A motor's holding brake grips a 3 mm disc, and this hub passes its torque, up to 33 N m either way, to a 30.01 mm shaft through an 8 x 7 x 18 key that stands 3 mm out of the shaft. Measured from the shaft's shoulder, the key lies from 1 to 19 mm, a bearing's inner ring, 42.6 mm over its edge, follows at 20 mm and keeps the hub from sliding, and the disc runs at 5.2 to 8.2 mm with a hexagonal hole, 74 mm over flats with 8 mm corners. The disc must float along the shaft and is slid on unseen from the bearing's side, inside brake plates bored 88 mm; it runs dry, and 2,000 are needed a year.

C45 suits the key: 33 N m at 15 mm is 2,200 N, on 3 × 10 mm of straight flank, or 73 MPa. The hub is turned from both ends, the hexagon milled and the keyway broached right through.

The hexagon is 73.75 mm over flats, 0.25 under the disc's hole, so the disc can float. It ends at 12 mm with a 2 mm lead-in, because the disc has to find it unseen.

At the shoulder end a flange of 84 mm, 4.5 mm thick, stops the disc from sliding off. It clears the 88 mm plate by 2 mm all round.

From 12 to 20 mm the hub shrinks to a 44 mm nose. A 2 mm chamfer brings its end face down to 40 mm, so it presses on the bearing's inner ring alone. The bore is 30.03 mm, an easy slide, as the shoulder and the bearing hold it endwise.

The part in CadQuery (millimetres):

```python
"""Brake hub. Its hexagon is wider than the rear bearing, so that the closed brake passes over that; the flange stops the disc."""

import math
import cadquery as cq

LEAD_IN = 0.5
REAR_BEARING = (30, 72, 19)
KEY_WIDTH = 8
KEY_HUB_DEPTH = 3.3
HEX = 74
HEX_CORNER = 8
HEX_PLAY = 0.25
HUB_LENGTH, HUB_FLANGE_D, HUB_FLANGE, HUB_HEX_END, HUB_LEAD_IN, HUB_NOSE_D, HUB_BORE = 20, 84, 4.5, 12, 2, 44, REAR_BEARING[0] + 0.03


def hub_keyway(bore):
    return (
        cq.Workplane("XY")
        .rect(bore / 2 + KEY_HUB_DEPTH, KEY_WIDTH, centered=(False, True))
        .extrude(HUB_LENGTH)
    )


def hexagon(flats, corner):
    return (
        cq.Workplane("XY")
        .polygon(6, 2 * flats / math.sqrt(3))
        .extrude(HUB_HEX_END)
        .edges("|Z")
        .fillet(corner)
    )


flange = cq.Workplane("XY").circle(HUB_FLANGE_D / 2).extrude(HUB_FLANGE).faces("<Z").edges().chamfer(LEAD_IN)
nose = cq.Workplane("XY").circle(HUB_NOSE_D / 2).extrude(HUB_LENGTH).faces(">Z").edges().chamfer(2)

hub = (
    hexagon(HEX - HEX_PLAY, HEX_CORNER)
    .faces(">Z")
    .edges()
    .chamfer(HUB_LEAD_IN)
    .union(flange)
    .union(nose)
)

hub = hub.cut(cq.Workplane("XY").circle(HUB_BORE / 2).extrude(HUB_LENGTH))
hub = hub.faces(">Z").edges(cq.selectors.RadiusNthSelector(0)).chamfer(LEAD_IN)
hub = hub.faces("<Z").edges(cq.selectors.RadiusNthSelector(0)).chamfer(1)
hub = hub.cut(hub_keyway(REAR_BEARING[0]))

result = hub
```
